A side table's fixed top, 19 mm thick in stained solid oak, carries a hinged leaf on each long side. Datum: the hinge pin, leaf level, x from mid-length, y outward.

- The top's face lies 15.8 mm above the pin. Its edge is a quarter-round of radius 12 about the pin, under an upright step at y = 0.
- Over 90 degrees of swing the gap stays under 1.5 mm. Seasonal movement of 0.3 mm must not close it.
- The top's outline reaches the joint as an arc of radius 358 centred at y = -117.5, with a moulding 23 mm wide.
- Hinge plates at x = ±170: 38 wide, 1.5 thick, reaching y = 46. Screws 3.5 x 15 at ±12, 26 and 0, 39 from each hinge's middle.
- A strut's 4 mm screws enter 13.5 mm at x = 7.7, y = 29.5 and 168.5.
- Reach 200 to 270 mm; 50 N at the centre.
- 800 a year.

The leaf continues the top, so it is also 19 mm oak, edge-glued. Grain runs along the hinge: both boards then move alike, and the hinge screws are not strained.

The edge is a cove of radius 12.8 struck from the pin, which keeps an even 0.8 mm gap at every angle and exceeds the 0.3 mm of movement. Above it a lip 3 mm thick meets the top's step. Carrying the top's arc on gives a reach of 240.5 mm, inside the limits, and the 23 mm moulding runs round without a break.

A router cuts the underside first, then the face. The hinge recesses are 1.5 mm deep with 0.2 mm play round the plates, so the steel lies flush. Pilot holes are 2.5 mm for the hinges and 2.8 mm for the strut. At 15 mm deep they leave about 3 mm of wood under the face.

The part in CadQuery (millimetres):

```python
"""Leaf. Lying level, its origin on the hinge pin."""

import cadquery as cq
from math import asin, cos, radians, sin, sqrt

LENGTH = 716
OPEN_WIDTH = 815
BOARD = 19
OVAL_R, OVAL_Y = LENGTH / 2, (OPEN_WIDTH - LENGTH) / 2
RIM_WIDTH, RIM_NOSE_Z, RIM_NOSE_R, RIM_CROWN_R, RIM_COVE_R, RIM_EASE = 23, 7.5, 4, 40, 3, 1.5
PIN_Y, RULE_R = 167, 12
PIN_RISE, RULE_GAP = 3.2, 0.8  # the leaf's cove and the top's quarter-round, which runs on to the underside, are both struck from the hinge pin
HINGE_X = 170
HINGE_WIDTH = 38
HINGE_PLATE = 1.5
HINGE_CORNER = 4
HINGE_LONG = 46
HINGE_PLAY = 0.2
LONG_HOLES = [(-12, 26), (12, 26), (0, 39)]
HINGE_PILOT = 2.5
FRAME_Y = 138
PILOT = 2.8
PILOT_DEPTH = 15
DRILL_POINT = 0.3  # of the diameter, at 118 degrees
SHEET = 2.5
LONG_ARM = 112
SHORT_ARM = 91
OVER_CENTRE = 5
END_PLAY = 0.3
TAB_LUG = 11
TAB_SCREW_LINE = 13
LEAF_TAB_HOLES = (-125, 14)
TAB_DROP, LEAF_SET = 120, 0.3  # the support's foot under the hinge pin; the leaf locks this many degrees high, and settles level in its play
LOCKED_SPAN = sqrt(LONG_ARM**2 + SHORT_ARM**2 + 2 * LONG_ARM * SHORT_ARM * cos(radians(OVER_CENTRE)))
APRON_RIVET = (FRAME_Y + TAB_LUG - PIN_Y, -TAB_DROP)
FOOT = cq.Vector(
    APRON_RIVET[0] * cos(radians(LEAF_SET)) + APRON_RIVET[1] * sin(radians(LEAF_SET)),
    APRON_RIVET[1] * cos(radians(LEAF_SET)) - APRON_RIVET[0] * sin(radians(LEAF_SET)),
)  # as the locked leaf sees it
SLOPE = asin((-FOOT.y - PIN_RISE - TAB_LUG) / LOCKED_SPAN)
TAB_REACH = FOOT.x + LOCKED_SPAN * cos(SLOPE)
LAYER = SHEET + END_PLAY
HINGES = [(x, 0) for x in (-HINGE_X, HINGE_X)]
HINGE_SCREWS = [(hx + x, hy + y) for hx, hy in HINGES for x, y in LONG_HOLES]
LEAF_TAB_SCREWS = [(TAB_SCREW_LINE - LAYER - SHEET, TAB_REACH + y) for y in LEAF_TAB_HOLES]


def bore(body, places, d, depth):
    """Blind holes with the drill's point, each from just outside its mouth."""
    drill = (
        cq.Workplane("XZ")
        .polyline([(0, depth + DRILL_POINT * d), (d / 2, depth), (d / 2, -d / 2), (0, -d / 2)])
        .close()
        .revolve(360, (0, 0, 0), (0, 1, 0))
    )
    for x, y in places:
        body = body.cut(drill.translate((x, y, -PIN_RISE)))
    return body


def rim_section():
    """Half the board, from the oval's centre out to the thumbnail moulding."""
    cove = (OVAL_R - RIM_WIDTH + RIM_COVE_R, BOARD - RIM_COVE_R)
    outline = (
        cq.Workplane("XY")
        .moveTo(OVAL_R - RIM_WIDTH, BOARD)
        .lineTo(0, BOARD)
        .lineTo(0, 0)
        .lineTo(OVAL_R, 0)
        .lineTo(OVAL_R, RIM_NOSE_Z)
        .radiusArc(cove, -RIM_CROWN_R)
        .radiusArc((OVAL_R - RIM_WIDTH, BOARD), RIM_COVE_R)
        .close()
    )
    return (
        cq.Sketch()
        .face(outline.val())
        .vertices(cq.selectors.NearestToPointSelector((OVAL_R, RIM_NOSE_Z, 0)))
        .fillet(RIM_NOSE_R)
        .reset()
        .vertices(cq.selectors.NearestToPointSelector((OVAL_R, 0, 0)))
        .fillet(RIM_EASE)
        .reset()
    )


# The round end of the oval, cut off at the joint
leaf = (
    cq.Workplane("XZ", origin=(0, OVAL_Y - PIN_Y, -PIN_RISE))
    .placeSketch(rim_section())
    .revolve(360, (0, 0, 0), (0, 1, 0))
)
leaf = leaf.cut(
    cq.Workplane("XZ", origin=(0, RULE_GAP, 0)).rect(2 * LENGTH, 4 * BOARD).extrude(LENGTH)
)

# Cove of the rule joint
cove_r = RULE_R + RULE_GAP
leaf = leaf.cut(
    cq.Workplane("YZ")
    .moveTo(0, -BOARD)
    .lineTo(cove_r, -BOARD)
    .lineTo(cove_r, 0)
    .threePointArc((cove_r * cos(radians(45)), cove_r * sin(radians(45))), (0, cove_r))
    .close()
    .extrude(LENGTH, both=True)
)

# Hinge recesses
leaf = leaf.cut(
    cq.Workplane("XY", origin=(0, 0, -PIN_RISE))
    .pushPoints(HINGES)
    .rect(HINGE_WIDTH + 2 * HINGE_PLAY, 2 * (HINGE_LONG + HINGE_PLAY))
    .extrude(HINGE_PLATE)
    .edges("|Z")
    .fillet(HINGE_CORNER)
)

leaf = bore(leaf, HINGE_SCREWS, HINGE_PILOT, PILOT_DEPTH)
leaf = bore(leaf, LEAF_TAB_SCREWS, PILOT, PILOT_DEPTH)

result = leaf
```
